Design the closing member of a quarter-turn valve in a 24 mm line, 3,000 a year, to carry 16 bar when shut (about 800 N) and 10 N m of turning torque, and to leave at least 226 mm² free when open. Distances run from the pipe axis along the stem axis: a rubber seat of 24 mm bore has flats at 9.8 mm and 10.2 mm holes on both sides, bushes of 11 mm bore stand from 16 to 28 mm on both sides, and on one side a handle hub with a 9 mm square socket starts at 40 mm and has a cross bore from 54.5 mm; a 3.5 mm dog point enters from the side, in the plane of the disc, at 46.5 mm to hold the hub on. The seat is one piece and must stretch over the end away from the handle; the fluid is air, nitrogen or water.

A plate, a stem and a pivot in one piece leave no screws in the flow. Investment casting in 304 gives that shape with little waste; only the working faces are machined.

The rim is turned as a 25.2 mm sphere, pressing 0.6 mm into the seat. The plate is 5 mm thick: at 800 N its middle sees about 60 MPa, and open it leaves about 270 mm². Domes carry turned shoulders at 10.6 mm, which squeeze the seat's flats by 0.8 mm.

Stem and pivot are 10.85 mm, with 0.15 mm of running clearance in the bushes. The pivot stops at 23 mm to ease the seat over it, and still bears on about 6 mm.

The square is 8.95 mm, in line with the disc, and sees about 71 MPa of shear at 10 N m. It runs out at R6, so the seat slides over without catching. It ends at 53.5 mm, 1 mm short of the cross bore. A dimple 4 mm wide and 1.5 mm deep takes the dog point.

The model, in build123d:

```python
"""Disc. Disc, stem and pivot in one."""

from build123d import *

BORE = 24  # that of KF25 tube and centring ring
DISC_D = BORE + 1.2  # shut, it squeezes the clamped seat's wall 13%
DISC_T, CAST_D, RIM_ROUND = 5, DISC_D + 1, 2.4
DOME_D, DOME_Z, DOME_BLEND, SHOULDER = 16.5, 14.5, 2, 10.6
STEM_D, STEM_TOP, LEAD_IN = 10.85, 53.5, 0.8
PIVOT_END = 23  # short, so that the seat stretches over it by a third of its girth at most
SQUARE, SQUARE_FROM, RUN_OUT = 8.95, 40, 6  # the flats run out in a radius, over which the seat slides
DIMPLE_D, DIMPLE = 4, 1.5  # takes the set screw's dog point
SET_Z = 46.5


def radial(angle, z):
    """Plane on the stem axis at height z that faces outward at the angle."""
    return Plane(origin=(0, 0, z), x_dir=(0, 0, 1), z_dir=Vector(1, 0, 0).rotate(Axis.Z, angle))


def make_disc_plate():
    """The disc's cast faces: a round-edged plate with a dome under each shoulder."""
    with BuildPart() as plate:
        with BuildSketch(Plane.XZ):
            Circle(CAST_D / 2)
        extrude(amount=DISC_T / 2, both=True)
        fillet(plate.edges().filter_by(GeomType.CIRCLE), RIM_ROUND)
        with Locations((0, 0, DOME_Z), (0, 0, -DOME_Z)):
            Sphere(DOME_D / 2)
        fillet(plate.edges(Select.NEW), DOME_BLEND)
    return plate.part


# the centre hole in the stem's end is left out
with BuildPart() as disc:
    add(make_disc_plate())
    with BuildSketch(Plane.YZ):  # turned: a spherical sealing band on the rim, and both shoulders
        Circle(DISC_D / 2)
        Rectangle(DISC_D, 2 * SHOULDER, align=(Align.MIN, Align.CENTER), mode=Mode.INTERSECT)
    revolve(axis=Axis.Z, mode=Mode.INTERSECT)
    for start, end in ((SHOULDER, STEM_TOP), (-PIVOT_END, -SHOULDER)):
        with BuildSketch(Plane.XY.offset(start)):
            Circle(STEM_D / 2)
        extrude(amount=end - start)
    ends = disc.edges().sort_by(Axis.Z)
    chamfer([ends[0], ends[-1]], LEAD_IN)
    for plane in (Plane.XZ, Plane.YZ):  # square
        with BuildSketch(plane), Locations((0, SQUARE_FROM - RUN_OUT)), GridLocations(SQUARE + 3 * RUN_OUT, 0, 2, 1):
            RectangleRounded(3 * RUN_OUT, STEM_TOP, RUN_OUT, align=(Align.CENTER, Align.MIN))
        extrude(amount=STEM_D, both=True, mode=Mode.SUBTRACT)
    with Locations(radial(0, SET_Z).offset(SQUARE / 2)):
        Hole(DIMPLE_D / 2, DIMPLE)

result = disc.part
```
